- Soft outside of a tether plug for an underwater drone: seals in the wiring, gives a grip and keeps the cable from kinking.
- Datum: the plug's sealing face z = 0 on its screw's axis, y toward the tether.
- It encloses a rigid core: a disc 21 mm across up to z = 3.8, with a tail to y = 20. The core's 11 mm boss, up to z = 5.3, must stay free for a thumbscrew.
- The drone's deck lies at z = 1 under the plug, round a recess 24 mm across, and falls away toward the tether: to z = −0.4 at y = 37 and z = −4 at y = 84.
- The tether is 4.5 mm thick, centred at z = 3.6; its jacket starts at y = 30.5. From there two wires, 1 mm thick, run to the core at x = ±1.2 and z = 3.2.
- The core takes the 200 N pull. The boot takes the bending, in any direction, on every dive.
- Room: 30 mm wide, up to z = 9, back to y = 95.
- Sea water, sunlight, sand. 2,000 a year.

Cables break where something stiff ends. The boot therefore has to grow softer along the tether, and it must seal to core and jacket without a joint. TPU injected over both does that in one shot.

The head is 26 mm across and lies on the deck at z = 1. Its top is at z = 5, so the core's boss stands 0.3 mm proud and the thumbscrew clamps hard plastic and not rubber. The sides close in by 6.6° toward the tail, and the rim is bevelled.

From y = 37 to y = 84 run eleven ribs with grooves of 1.3 mm between them. The grooves let the boot bend. Sideways, neighbouring ribs close up at a radius of 29 mm by the head and 17 mm at the end, before the cable kinks. Up and down they can't meet before 12 to 14 mm, only about three times the tether's thickness, so there they are no stop: the boot's stiffness alone must guard the cable, and the TPU's hardness is still to be chosen by bending a boot on its tether under load. The width falls from 17.5 to 10.5 mm, so it bends more easily toward the end. It covers 53.5 mm of jacket.

The mould parts along the head's widest line, which rises to the tether's axis, so that the tether can lie in the parting and run out of the mould.

The model, in CadQuery:

```python
"""Plug boot. Moulded over the core: a head with a bevelled rim, and a ribbed strain relief."""

import math
import cadquery as cq

TERMINAL_LENGTH = 3.2
PLUG_R, PLUG_THICK, PLUG_SPIGOT, TETHER_D, TETHER_Z = 13, 5, 1, 4.5, 3.6
BOOT_RIBS_Y, BOOT_END, BOOT_RIBS, BOOT_WIDTH = 37, 84, 11, (17.5, 10.5)
BOOT_TAPER, BOOT_PARTING, BOOT_BEVEL = 6.6, 1.6, (1.8, 0.9)  # the head's sides close in by this angle; its widest line at the nose; its bevel there and at the ribs
CORE_R = 10.6
CORE_THICK = PLUG_THICK - 1.2
CORE_END, CORE_BOSS, JACKET_Y = 20, PLUG_THICK + 0.3, 30.5  # the thumbscrew bears on the core's boss and not on the boot


def tan(angle):
    return math.tan(math.radians(angle))


def polar(radius, angle):
    return radius * math.cos(math.radians(angle)), radius * math.sin(math.radians(angle))


def pin(diameter, low, high, x, z):
    """A cylinder along y."""
    return cq.Workplane("XZ", origin=(x, low, z)).circle(diameter / 2).extrude(low - high)


def post(diameter, foot, top):
    """A boss or pin along z, which has this diameter at its top and grows toward its foot."""
    height = top - foot
    return cq.Solid.makeCone(diameter / 2 + height * tan(1), diameter / 2, height, cq.Vector(0, 0, foot), cq.Vector(0, 0, 1))


def core_blank():
    """The part of the core that lies within the boot."""
    x, y = polar(CORE_R, BOOT_TAPER)
    return (
        cq.Workplane("XY", origin=(0, 0, PLUG_SPIGOT))
        .moveTo(x, y)
        .threePointArc((0, -CORE_R), (-x, y))
        .lineTo(2 - CORE_R, CORE_END)
        .lineTo(CORE_R - 2, CORE_END)
        .close()
        .extrude(CORE_THICK - PLUG_SPIGOT)
        .edges("|Z").edges(">Y").fillet(2)
        .union(cq.Workplane(obj=post(11, PLUG_SPIGOT, CORE_BOSS)))
    )


def tether_end():
    """The jacket's end and the two cores that leave it, as the boot is moulded round them."""
    jacket = pin(TETHER_D, JACKET_Y, BOOT_END + 20, 0, TETHER_Z)
    return [jacket, *(pin(1, CORE_END - 1, JACKET_Y, x, TERMINAL_LENGTH) for x in (1.2, -1.2))]


def boot_section(y, less=0.0):
    """Across the ribbed part of the boot."""
    share = (y - BOOT_RIBS_Y) / (BOOT_END - BOOT_RIBS_Y)
    half, high = (BOOT_WIDTH[0] + share * (BOOT_WIDTH[1] - BOOT_WIDTH[0])) / 2 - 1.5 * less, 3.6 + 0.7 * share - less * (0.5 + 0.5 * share)
    quarter = [(half, 0), (half - 0.1, high - 0.8), (half - 0.9, high)]
    upper = quarter + [(-x, z) for x, z in quarter[::-1]]
    points = [cq.Vector(x, y, TETHER_Z + z) for x, z in upper + [(-x, -z) for x, z in upper[1:-1]]]
    return cq.Wire.makePolygon(points, close=True)


def boot_plan(nose_z, end_z, less, end_less):
    """The outline of the boot's head, on a plane that rises from its nose to the first rib; less: how far it lies inside the widest."""
    (x, y), end = polar(PLUG_R - less, BOOT_TAPER), BOOT_WIDTH[0] / 2 - end_less
    corners = [(x, y), (0, less - PLUG_R), (-x, y), (-end, BOOT_RIBS_Y), (end, BOOT_RIBS_Y), (x, y)]
    points = [cq.Vector(x, y, nose_z + (end_z - nose_z) * (y + PLUG_R) / (BOOT_RIBS_Y + PLUG_R)) for x, y in corners]
    return cq.Wire.assembleEdges(
        [cq.Edge.makeThreePointArc(*points[:3]), *(cq.Edge.makeLine(a, b) for a, b in zip(points[2:], points[3:]))]
    )


pitch, top = (BOOT_END - BOOT_RIBS_Y) / BOOT_RIBS, 2 * TETHER_Z

side = (
    cq.Workplane("YZ")
    .polyline([(-15, PLUG_SPIGOT), (CORE_END + 4, PLUG_SPIGOT), (BOOT_RIBS_Y, 0), (BOOT_RIBS_Y, top), (PLUG_R - 0.6, PLUG_THICK), (-15, PLUG_THICK)])
    .close()
    .extrude(PLUG_R + 1, both=True)
)
head = cq.Workplane(
    obj=cq.Solid.makeLoft(
        [
            boot_plan(-0.2, -0.2, 0.05, 0.1),
            boot_plan(BOOT_PARTING, TETHER_Z, 0, 0),
            boot_plan(BOOT_PARTING + 0.6, top - 0.8, 0.05, 0.1),
            boot_plan(PLUG_THICK + 0.1, top + 0.1, *BOOT_BEVEL),
        ],
        True,
    )
).intersect(side)

boot = head.union(cq.Workplane(obj=cq.Solid.makeLoft([boot_section(BOOT_RIBS_Y - 1, 1), boot_section(BOOT_END - 1, 1)])))
for k in range(BOOT_RIBS):
    rib = cq.Solid.makeLoft([boot_section(BOOT_RIBS_Y + pitch * k + 1.3), boot_section(BOOT_RIBS_Y + pitch * (k + 1))])
    boot = boot.union(cq.Workplane(obj=rib))
for tool in (core_blank(), *tether_end()):
    boot = boot.cut(tool)

result = boot
```
